This wheel drives one rotor of a small drone. Datum: the wheel's lower face on its own axis, z up.

- It meshes with a nylon pinion of 12 teeth, module 0.3 and 20 degrees, at 10.83 mm centres. The pinion spans z = -0.4 to 2.6. The ratio is 5 to 1.
- The steel shaft is 2 mm, with a knurl 2.05 mm over its crests from z = 0 to 2.6. Its 3 mm head lies against the lower face.
- A ball bearing's face is at z = 3.3, with an inner ring 2.8 mm across. The shaft needs 0.2 mm of end play there. The bearing's housing, 7.6 mm across, ends at the same height.
- The motor's seat comes down to z = 2.4 over the wheel's rim.
- The rotor takes 8.5 mN m at most, at up to 6,850 rpm, and lifts 0.6 N. That lift passes from the shaft's head through the wheel into the inner ring.
- Low mass and quiet running. 200,000 a year.

A ratio of 5 to 1 on 12 teeth gives 60 teeth, and a pitch circle of 18 mm. The peak tooth force is 8.5 / 9 = 0.94 N. Over a 1.8 mm face that is only about 5 MPa at the tooth root, so moulded acetal is ample, and it runs well against nylon. The teeth are thinned to give the pair about 0.1 mm of backlash.

The face ends 0.6 mm below the motor's seat. The rim is under 1 mm thick below the teeth, and six spokes of 1.2 x 1.3 mm carry it, which saves mass.

The bore is 2.02 mm, so the knurl bites by 0.03 mm and carries the torque. The 4.6 mm hub narrows to a 2.8 mm nose at z = 3.1. The nose touches only the bearing's inner ring, with the 0.2 mm of play asked for, and passes the lift on. A chamfer at the lower end of the bore starts it over the shaft.

CAD program (CadQuery, mm):

```python
"""Spur gear."""

import math
import cadquery as cq

SIDES = (1, -1)
MODULE = 0.3
WHEEL_TEETH = 60
BACKLASH = 0.1
WHEEL_Z, WHEEL_FACE, WHEEL_HUB, WHEEL_RIM, WHEEL_SPOKES = 29, 1.8, 4.6, 15.4, 6
GEAR_SEAT = 2.05
INNER_RING = 2.8
ON_KNURL = 0.03
END_PLAY = 0.2
TOWER_BOTTOM = 32.3


def gear_outline(teeth):
    """Involute teeth of 20 degrees, one of them on +x."""
    pitch = MODULE * teeth / 2
    base, tip, root = pitch * math.cos(math.radians(20)), pitch + MODULE, pitch - 1.25 * MODULE
    middle = (2 * root + tip) / 3
    right, left = SIDES[1], SIDES[0]

    def involute(r):
        return math.sqrt((r / base) ** 2 - 1) - math.acos(base / r)

    def half(r):
        return (math.pi * MODULE - BACKLASH) / (4 * pitch) + involute(pitch) - involute(r)

    def at(r, s, k):
        angle = 2 * math.pi * k / teeth + s * half(r)
        return r * math.cos(angle), r * math.sin(angle)

    outline = cq.Workplane("XY").moveTo(*at(root, right, 0))
    for k in range(teeth):
        if k:
            outline = outline.lineTo(*at(root, right, k))
        outline = (
            outline.threePointArc(at(middle, right, k), at(tip, right, k))
            .lineTo(*at(tip, left, k))
            .threePointArc(at(middle, left, k), at(root, left, k))
        )
    return outline.close()


def make_spur_gear():
    shoulder_z = TOWER_BOTTOM - END_PLAY - WHEEL_Z
    rim = gear_outline(WHEEL_TEETH).moveTo(0, 0).circle(WHEEL_RIM / 2).extrude(WHEEL_FACE)
    spokes = (
        cq.Sketch()
        .parray(WHEEL_RIM / 4 + 0.5, 0, 360, WHEEL_SPOKES)
        .rect(WHEEL_RIM / 2 - 0.6, 1.2)
        .reset()
        .clean()
    )
    hub = cq.Workplane("XY").circle(WHEEL_HUB / 2).extrude(shoulder_z - 0.4)
    shoulder = cq.Workplane("XY").circle(INNER_RING / 2).extrude(shoulder_z)
    return (
        rim.union(hub)
        .union(cq.Workplane("XY").placeSketch(spokes).extrude(1.3))
        .union(shoulder)
        .faces("<Z")
        .workplane(origin=(0, 0, 0))
        .hole(GEAR_SEAT - ON_KNURL)
        .faces("<Z")
        .edges(cq.selectors.RadiusNthSelector(0))
        .chamfer(0.25)
    )


result = make_spur_gear()
```
